Design the grip for the end of a tile cutter's hand lever, 50,000 a year. The rod is 11 mm in diameter and ends in a shoulder, from which an M8 stud stands out 20 mm; the first 2.5 mm of the stud is relieved. The palm pushes across the rod with up to 150 N, centred 17 mm beyond the shoulder. At the lever's lowest position that centre passes 51 mm from the nearest part of the cutter's frame, and at least 25 mm must stay free under the grip for the fingers. Hands are wet and gritty.

A ball suits a palm that pushes at changing angles. At 32 mm across it leaves 51 - 16 = 35 mm for the fingers.

It is pressed in phenolic, which is stiff, takes a tapped thread and does not mind water. The mould parts at the ball's equator, where a small seam remains. The neck, about 20 mm thick, widens slightly towards the ball so that it draws out.

The neck ends 22 mm from the ball's centre. A recess 5 mm deep and 11.6 mm wide at its mouth takes the end of the rod, so the shoulder seats out of sight, 17 mm from the centre. A hole is drilled 29 mm deep from the neck's end and tapped M8. The stud reaches 25 mm, so the knob tightens on the shoulder before the stud can bottom.

The part in CadQuery (millimetres):

```python
"""Knob. Origin in the middle of the ball; the neck points to -z."""

import cadquery as cq

KNOB_D = 32
KNOB_NECK_D = 20
KNOB_NECK = 22
ROD_THREAD = 8
KNOB_MOUTH = 11.6
KNOB_RECESS = 5
KNOB_DEPTH = 29
machined = True

neck = cq.Solid.makeCone(
    KNOB_NECK_D / 2 - 0.2,
    KNOB_NECK_D / 2 + 0.4,
    KNOB_NECK,
    pnt=cq.Vector(0, 0, -KNOB_NECK),
)
seam = cq.Solid.makeTorus(KNOB_D / 2 - 0.2, 0.4)  # parting seam
mouth = cq.Workplane("XY", origin=(0, 0, -KNOB_NECK))
recess = mouth.circle(KNOB_MOUTH / 2).extrude(KNOB_RECESS, taper=2)

knob = cq.Workplane("XY").sphere(KNOB_D / 2).union(neck).union(seam).cut(recess)
if machined:
    knob = knob.cut(mouth.circle(ROD_THREAD / 2).extrude(KNOB_DEPTH, combine=False))

result = knob
```
